Our carton gripper draws air through a foam pad with 50 openings. A carton may cover as few as 20 of them, and the rest must not spoil the vacuum. This plate closes the vacuum chamber from below and meters the air to each opening.

Measure from the pad's centre. Chamber and pad are 200 x 400 mm with 8 mm corners. The pad's openings are 26 mm wide, five by ten, at 36 mm pitch both ways. Over each row of ten the chamber has a groove 14 mm wide.

Chamber and lid together are 26 mm thick. Both have 4.5 mm holes at 92 mm either side, 65 and 190 mm fore and aft, and on the middle line 190 mm fore and aft. The pad must lie flat on the plate's underside.

Two ejectors together draw 170 l/min at -50 kPa. 20 plates a year.

Each opening gets its own small hole, so an uncovered one leaks only a little. At -50 kPa a hole passes roughly 9 l/min per mm². A 0.8 mm hole then leaks 4.5 l/min, and 30 open ones 135 l/min, which leaves 35 l/min for leaky cardboard. With 1.0 mm holes it would be 212 l/min, more than the ejectors draw.

The outline is laser cut from 4 mm 6061-T6. The 50 fine holes are drilled, because their size sets the flow.

The plate carries the M4 threads itself at the ten screw places. M4 x 30 screws pass 26 mm of lid and chamber and end flush with its underside, so nothing lifts the pad.

The model, in build123d:

```python
"""Suction plate."""

from build123d import *

Z = Vector(0, 0, 1)
PAD_W = 200
PAD_L = 400
SUCTION_T = 4
SUCTION_PITCH = 36
SUCTION_GRID = (5, 10)
RESTRICTOR = 0.8
PAD_SCREWS = [(x, y) for x in (-92, 92) for y in (-190, -65, 65, 190)] + [(0, y) for y in (-190, 190)]


def bore(d, depth, way, *points):
    """Flat-bottomed holes in the part being built, from points on its surface along way."""
    add([Solid.make_cylinder(d / 2, depth, Plane(p, z_dir=way)) for p in points], mode=Mode.SUBTRACT)


PAD_CORNER = 8
SUCTION_X = [SUCTION_PITCH * (i - (SUCTION_GRID[0] - 1) / 2) for i in range(SUCTION_GRID[0])]
SUCTION_HOLES = [(x, SUCTION_PITCH * (j - (SUCTION_GRID[1] - 1) / 2)) for x in SUCTION_X for j in range(SUCTION_GRID[1])]


def pad_sketch(holes, d):
    with BuildSketch(mode=Mode.PRIVATE) as pad:
        RectangleRounded(PAD_W, PAD_L, PAD_CORNER)
        with Locations(*holes):
            Circle(d / 2, mode=Mode.SUBTRACT)
    return pad.sketch


with BuildPart() as flat:
    extrude(pad_sketch(SUCTION_HOLES, RESTRICTOR), amount=SUCTION_T)
    bore(4, SUCTION_T, Z, *[(*p, 0) for p in PAD_SCREWS])

result = flat.part
```
